Inside the auger hood of a dredging robot, a worm reducer hangs from a mounting face. That face is your part; 60 a year.

Datums are the upright worm axis and the reducer's top flange. The flange is 92 × 110 mm, with four M8 threads at ±34 and ±46 mm and a 56 mm pilot that stands 6 mm proud. From above, a tube 88.9 mm outside and 3.2 mm thick joins it, concentric. It houses the drive shaft and must stay dry at 30 m depth. The screws are tightened from above, outside the tube. The part passes through an opening 97 × 114 mm in the roof.

The auger lies 80 mm below. When it jams it gives 230 N m about its own axis, which runs along the 110 mm side, and up to 6.9 kN of thrust along it. The reducer must line up with a motor above.

A plate the size of the flange, 92 × 110 mm, fits the opening and supports the reducer right out to its screws. It is laser-cut from thicker S235 and welded to the tube. Then it is faced to 8 mm and bored in line with the motor's seat, so welding distortion doesn't reach the drive.

The bore is 56.05 mm for the pilot. Around it, the underside has a recess 61.4 mm wide and 1.5 mm deep. A 2 mm O-ring there is squeezed by 25% and keeps water out of the tube.

Thrust puts 6.9 kN × 80/92, or 6 kN, on two screws, and the torque 230/0.068, or 3.4 kN, on two. The worst screw sees about 4.7 kN, 12.7 mm outside the tube. That is 60 N m, and over some 40 mm of 8 mm plate about 140 MPa.

The four holes are 9 mm, for M8.

The part in build123d (millimetres):

```python
"""Reducer seat. stock: on its face, until it is welded."""

from build123d import *

SEAT_T = 8
SEAT_SIZE = (92, 110)
SEAT_BOLTS, SEAT_PILOT = [(x, y) for x in (-34, 34) for y in (-46, 46)], 56
SEAT_GROOVE_D = 61.4
SEAT_GROOVE_H = 1.5
CUT = Mode.SUBTRACT
UP = (Align.CENTER, Align.CENTER, Align.MIN)
Z = Vector(0, 0, 1)


def rod(d, start, end, mode=Mode.ADD):
    """A cylinder between two points."""
    way = Vector(end) - Vector(start)
    with Locations(Plane(Vector(start), z_dir=way)):
        Cylinder(d / 2, way.length, align=UP, mode=mode)


def holes(d, centres):
    """Round holes in the open sketch."""
    with Locations(*centres):
        Circle(d / 2, mode=CUT)


SEAT_BORE = SEAT_PILOT + 0.05
stock = 0

with BuildPart() as plate:
    with BuildSketch(Plane.XY.offset(-stock)):
        RectangleRounded(*SEAT_SIZE, 6)
        holes(SEAT_BORE, [(0, 0)])
        holes(9, SEAT_BOLTS)
    extrude(amount=SEAT_T + stock)
    if not stock:
        rod(SEAT_GROOVE_D, (0, 0, 0), Z * SEAT_GROOVE_H, CUT)

result = plate.part
```
